The electronics of a small steering servo lie in its bottom cover, just above the truck's chassis. Heights are from the servo's base, lengths from the case's middle, in mm.
- It closes a middle case of 40.8 × 20.1 at height 10, over an eight-sided spigot 38.1 × 17.5 that hangs 1.2 below the joint. A gasket lies round the spigot.
- Four pan-head screws, 2 mm with heads 3.8 × 1.6, enter from below at (±18.2, ±7.85). They clamp the whole case, their heads bear at height 1.6, and nothing may stand below the base.
- The circuit board fills the inside at heights 3 to 3.8; two screw heads hang 1.4 below it at (−1, ±6.2).
- A soft strain relief with a neck about 6 wide leaves through the end wall at X −20.4, from height 6.3 up to the joint. It is already on the lead when the cover goes on.
- Splashes and grit outside; 100,000 covers a year.

A shallow tray in glass-filled nylon does this job, moulded with its opening at the joint. The base is 1 mm thick, which leaves 0.6 mm under the board's screw heads.

The screws sit outside the spigot line, in solid corners, so clamping force runs straight up 8.4 mm of plastic and not through the thin walls. Each corner is notched 1.6 mm deep, and the heads end flush with the base. Inside, behind each notch, the corner is filled up to height 2.7 so that the notch does not thin the wall; that stays 0.3 mm under the board.

The lead's notch is open at the top, because the strain relief is in place before the cover arrives. It is 5.6 mm wide at its foot and widens by 3° on each side. The cover therefore slides up over the soft neck and squeezes it at the end, and the mould's steel can shut off on the same slope. A 0.2 mm step round the mouth presses on the gasket.

The part in build123d (millimetres):

```python
"""Bottom cover."""

import math
from build123d import *

LENGTH, WIDTH = 40.8, 20.1  # at the lower seam, where the case is largest
CORNER_R, EDGE_R = 1.3, 0.5
DRAFT, BOSS_DRAFT = 0.5, 1
LOWER_SEAM = 10
SEAM_BREAK = 0.1
SCREW_X = 18.2
SCREW_Y = 7.85
NOTCH_R, NOTCH_DEPTH = 2.1, 1.6
SCREW_HOLE = 2.2
SPIGOT_L = 38.1
SPIGOT_W = 17.5
SPIGOT_CUT = 5.05
SPIGOT_R = 3
SPIGOT_PLAY = 0.1
SEAL_GROOVE_W = 0.75
SEAL_STEP_H = 0.2
WALL = 1.3
BASE_T = 1
BOARD_Z = 3
BOARD_GAP = 0.3
NECK_WIDTH = 5.6
NECK_FOOT = 6.3
BASE = (Align.CENTER, Align.CENTER, Align.MIN)
UP, DOWN = (0, 0, 1), (0, 0, -1)
CORNERS = [(sx * SCREW_X, sy * SCREW_Y) for sx in (-1, 1) for sy in (-1, 1)]


def level(z):
    return Plane.XY.offset(z)


def lean(height, draft=DRAFT):
    """How far a drafted wall moves over that height."""
    return abs(height) * math.tan(math.radians(draft))


def drafted(outline, height, angle=DRAFT):
    """A level outline extruded up (or down, if height is negative), its walls leaning in by the angle."""
    way = UP if height > 0 else DOWN
    with BuildPart() as prism:
        extrude(outline, abs(height), dir=way)
        walls = [face for face in prism.faces() if face.bounding_box().size.Z > abs(height) / 2]
        draft(walls, Plane(outline.face().center(), z_dir=way), angle)
    return prism.part


def case_outline(z):
    """The outside of the case at height z."""
    less = lean(z - LOWER_SEAM)
    with BuildSketch(level(z)) as outline:
        RectangleRounded(LENGTH - 2 * less, WIDTH - 2 * less, CORNER_R - less)
    return outline.sketch


def spigot_outline(z, grow=0):
    """The eight-sided line that spigots, seals and rooms follow inside the four screws."""
    with BuildSketch(level(z)) as outline:
        Rectangle(SPIGOT_L + 2 * grow, SPIGOT_W + 2 * grow)
        chamfer(outline.vertices(), SPIGOT_CUT + (2 - math.sqrt(2)) * grow)
        fillet(outline.vertices(), SPIGOT_R + grow)
    return outline.sketch


def corner_places(grow):
    """The middles of that line's four slanted sides, each with its X along the side."""
    inward = SPIGOT_CUT / 2 - grow / math.sqrt(2)
    return [Location((sx * (SPIGOT_L / 2 - inward), sy * (SPIGOT_W / 2 - inward)), -45 * sx * sy) for sx in (-1, 1) for sy in (-1, 1)]


def lead_notch(grow=0):
    """The notch in the bottom cover's end wall that takes the strain relief."""
    with BuildPart() as notch:
        with BuildSketch(Plane.YZ.offset(-LENGTH / 2)), Locations((0, NECK_FOOT - grow)):
            Trapezoid(NECK_WIDTH + 2 * grow, LOWER_SEAM - NECK_FOOT + grow, 90 + 3 * BOSS_DRAFT, align=(Align.CENTER, Align.MIN))
        extrude(amount=(LENGTH - SPIGOT_L) / 2)
    return notch.part


with BuildPart() as cover:
    add(drafted(case_outline(LOWER_SEAM), -LOWER_SEAM))
    fillet(cover.edges().group_by(Axis.Z)[0], EDGE_R)
    chamfer(cover.edges().group_by(Axis.Z)[-1], SEAM_BREAK)
    # corner notches for the screw heads
    with BuildSketch(mode=Mode.PRIVATE) as notch:
        RectangleRounded(4 * NOTCH_R, 4 * NOTCH_R, NOTCH_R)
    with GridLocations(2 * (SCREW_X + NOTCH_R), 2 * (SCREW_Y + NOTCH_R), 2, 2):
        add(drafted(notch.sketch, NOTCH_DEPTH, 2 * BOSS_DRAFT), mode=Mode.SUBTRACT)
    # room for the board, with a wider wall behind each notch
    with BuildPart(mode=Mode.SUBTRACT) as room:
        add(drafted(spigot_outline(LOWER_SEAM, SPIGOT_PLAY), BASE_T - LOWER_SEAM))
        with BuildSketch(level(BASE_T)), Locations(*corner_places(0)):
            Rectangle(2 * SPIGOT_CUT, 2 * WALL)
        extrude(amount=BOARD_Z - BASE_T - BOARD_GAP, taper=BOSS_DRAFT, mode=Mode.SUBTRACT)
        fillet(room.edges().group_by(Axis.Z)[0], EDGE_R)
    add(lead_notch(), mode=Mode.SUBTRACT)
    extrude(spigot_outline(LOWER_SEAM, SEAL_GROOVE_W), SEAL_STEP_H, dir=DOWN, mode=Mode.SUBTRACT)
    with Locations(*[(x, y, NOTCH_DEPTH) for x, y in CORNERS]):
        height = LOWER_SEAM - NOTCH_DEPTH
        Cone(SCREW_HOLE / 2, SCREW_HOLE / 2 + lean(height), height, align=BASE, mode=Mode.SUBTRACT)

result = cover.part
```
